A hydraulic cylinder keeps a rubber track tight by pushing the yoke that carries the front idler. Two of these lugs join the cylinder's rod to each yoke. All positions are from the pin's axis.

- The pin is 25 mm thick. The rod's eye is 30 mm wide and 50 mm across, and sits between the two lugs.
- A 40 mm washer under the pin's nut bears on the outer face of one lug.
- The yoke's cross plate has its rear face 53 mm ahead of the pin. It reaches from 53 mm below the pin to 30 mm above it.
- The cylinder only pushes, with up to 39 kN on the pair. Blows on the idler load the lugs the same way.
- Mud and stones get in.
- Yearly need: 240.

The load always presses the pin toward the cross plate, so the lug works as a short strut and its free end carries almost nothing. A flat piece of 12.7 mm S355, laser-cut and welded to the plate, is enough. Each lug takes 19.6 kN, which on 25 x 12.7 mm is 62 MPa of bearing pressure.

The foot is 61 mm high, from 35 mm below the pin to 26 mm above, and so stays on the cross plate with room for a weld. The end reaches 28 mm behind the pin and the top 26 mm above it, so the washer's 20 mm radius is fully supported. The free corners are rounded to 25 mm. The hole is 25.3 mm, so that the pin still enters after two lugs have been welded side by side.

The part in FreeCAD (millimetres):

```python
"""Yoke lug."""

import FreeCAD as App
import Part
from FreeCAD import Vector

T13 = 12.7
PIN_PLAY = 0.3
YOKE_BRIDGE = 232
TENSION_EYE = (285, 275)


def make_yoke_lug():
    foot = YOKE_BRIDGE - TENSION_EYE[0]
    corners = [(foot, -35), (28, -28), (28, 26), (foot, 26)]
    points = [Vector(u, v, 0) for u, v in corners]
    lug = Part.Face(Part.makePolygon(points + points[:1])).extrude(Vector(0, 0, T13))
    upright = [e for e in lug.Edges
               if e.BoundBox.ZLength > T13 / 2 and e.CenterOfMass.x > 27]
    lug = lug.makeFillet(25, upright)
    return lug.cut(Part.makeCylinder((25 + PIN_PLAY) / 2, T13 + 2, Vector(0, 0, -1)))


result = make_yoke_lug()
Part.show(result)
```
